Inside the tubular lever of a lifting magnet runs a rod that releases the lock. Its outer end is the thumb button. I need that rod, 3,000 a year.

All distances are from the lever's hinge. The tube has a 10 mm bore and ends at 210 mm. A spring of 9 mm outside diameter pushes the rod outward. At rest it ends at 27 mm, and it gives 23 N with the button fully pressed. The stroke is 8 mm, and the thumb must never be pushed into the tube's mouth.

A locking key, 20 mm long and 10 mm tall, is centred at 40 mm. It sits 3 mm off the rod's centre line and must not shift along the rod. An M3 × 16 screw at 33.5 mm passes through it into the rod. Slot walls in the tube take the sideways lock force. The rod runs greased.

With only 23 N of spring force on it, the rod can be chosen for easy machining: free-cutting steel 11SMnPb30, turned, milled and zinc plated.

Its diameter of 9.5 mm leaves 0.25 mm all round in the tube, and its end bears on the spring. It runs from 27 to 222 mm. The button therefore stands 12 mm out, and still 4 mm when pressed. Its rim is rounded to 2 mm for the thumb.

The key's seat is a flat 3 mm off the centre line and 20.2 mm long. The shoulders at its ends hold the key lengthwise, so the screw only has to keep it down. Below the flat 7.75 mm of steel remains, and the screw uses 6 mm of it for its M3 thread. A small chamfer at the inner end eases the rod into the tube.

The model, in FreeCAD:

```python
"""Push rod. Its outer end is the release button."""

import FreeCAD as App
import Part
from FreeCAD import Vector

LEVER_TIP = 210
ROD_D, ROD_FOOT, ROD_TIP, ROD_FLAT, BUTTON_R = 9.5, 27, LEVER_TIP + 12, 3, 2
KEY_AT = 40
KEY_L = 20
KEY_PLAY = 0.2
KEY_SCREW_AT = -6.5
CHAMFER = 0.5

rod = Part.makeCylinder(ROD_D / 2, ROD_TIP - ROD_FOOT, Vector(0, 0, ROD_FOOT))
rod = rod.makeFillet(BUTTON_R, [e for e in rod.Edges if e.CenterOfMass.z > ROD_TIP - 0.01])
rod = rod.makeChamfer(CHAMFER, [e for e in rod.Edges if e.CenterOfMass.z < ROD_FOOT + 0.01])

key_flat = Part.makeBox(
    ROD_D, ROD_D, KEY_L + KEY_PLAY,
    Vector(ROD_FLAT, -ROD_D / 2, KEY_AT - (KEY_L + KEY_PLAY) / 2),
)
key_screw = Part.makeCylinder(
    3 / 2, 2 * ROD_D,
    Vector(-ROD_D, 0, KEY_AT + KEY_SCREW_AT), Vector(1, 0, 0),
)

result = rod.cut(key_flat).cut(key_screw)
Part.show(result)
```
